Two large hydraulic cylinders in an inspection truck's arm turn on 50 mm pins at both ends, and each end needs a bearing housing welded on. It takes a bronze bush of 60 mm outside diameter, stands in a fork with 82 mm between its plates, and must clear a plate 58 mm from the pin's axis; it is joined to a cylinder cap 145 mm across at one end and to a 70 mm rod of C45 steel at the other. At the cap's end the fork's plates reach 42 mm from the pin's axis. The cylinder pushes with 258 kN and pulls with 177 kN, swinging slowly outdoors, and 40 housings are needed a year.

One shape can serve both ends if its welding face suits the rod as well as the cap. I turn a ring from hollow bar and mill one flat on it.

The ring is 80 mm wide, which leaves 1 mm to each fork plate and spreads the push over 50 x 80 mm of bush: 64 MPa. Its outside is 110 mm, 3 mm short of the nearest plate. The 25 mm walls carry the pull at 177,000 / (2 x 25 x 80) = 44 MPa.

The flat lies 45 mm from the axis. That makes a face 63 mm wide, on which the rod bears with about 70 MPa, and leaves 15 mm of metal over the bush. It also holds the cap, which is wider than the fork, 3 mm clear of the fork's plates. So the cap is welded along the flat's two long edges, with a throat of 10 mm: 177,000 / (2 x 80 x 10) = 111 MPa. A fillet of over 3 mm across the ends could touch the plates. S355 welds well, but the C45 rod can crack beside the weld, so that joint is heated to about 250 °C first and cools slowly. The bore is 60 mm, for a pressed bush. Welding pulls it out of round, so I turn it 1 mm under size, to 59 mm as modelled, and it is bored to 60 mm after the housing is welded on.

A plain fillet round the rod is too weak for the pull. The 80 mm face leaves it 5 mm on each side of the rod, toward the fork's plates, which is a throat of 3.5 mm: 177,000 / (220 x 3.5) = 230 MPa. So I ask the rod's designer to bevel its end 10 mm at 45 degrees, and the groove is filled against the housing's flat; that gives about 1,750 mm2 of weld, at 101 MPa.

The housing has no way in for grease, and a plain bronze bush would run dry at 64 MPa. So I ask the bush's designer for a bronze bush with graphite plugs, 50 x 60 x 80 mm and rated above 64 MPa for slow swinging, which needs no grease.

The model, in build123d:

```python
"""Cylinder eye."""

from functools import cache
from build123d import *

EYE_SEAT = 60
BORE_STOCK = 1  # on the diameter; bored out to EYE_SEAT after welding
EYE_D = 110
EYE_W = 80
EYE_FLAT = 45


def outline(*corners, on=Plane.XY):
    """A face through corners (x, y) or (x, y, radius)."""
    with BuildSketch(on) as sketch:
        Polygon(*[c[:2] for c in corners], align=None)
        for x, y, radius in (c for c in corners if len(c) > 2):
            fillet(sketch.vertices().sort_by_distance((x, y, 0))[0], radius)
    return sketch.sketch


def panel(width, height, radius=0, at=((0, 0),), on=Plane.XY, wall=0):
    """Rectangles with round corners; with a wall, the section of a tube."""
    with BuildSketch(on) as sketch:
        with Locations(*at):
            RectangleRounded(width, height, radius) if radius else Rectangle(width, height)
            if wall:
                RectangleRounded(width - 2 * wall, height - 2 * wall, radius - wall, mode=Mode.SUBTRACT)
    return sketch.sketch


def profile(*corners):
    """Half the section of a round piece, as (r, z)."""
    return outline(*corners, on=Plane.XZ)


def ring(bore, outside, length, edge=1):
    a, b = bore / 2, outside / 2
    return profile((a + edge, 0), (b - edge, 0), (b, edge), (b, length - edge), (b - edge, length), (a + edge, length), (a, length - edge), (a, edge))


def cut(sketch, depth=None):
    """Through everything, or so deep under the sketch."""
    extrude(sketch, -depth if depth else 6000, both=not depth, mode=Mode.SUBTRACT)


@cache
def make_cylinder_eye():
    with BuildPart() as part:
        revolve(ring(EYE_SEAT - BORE_STOCK, EYE_D, EYE_W))
        cut(panel(20, EYE_D, 0, [(EYE_FLAT + 10, 0)]))
    return part.part


result = make_cylinder_eye()
```
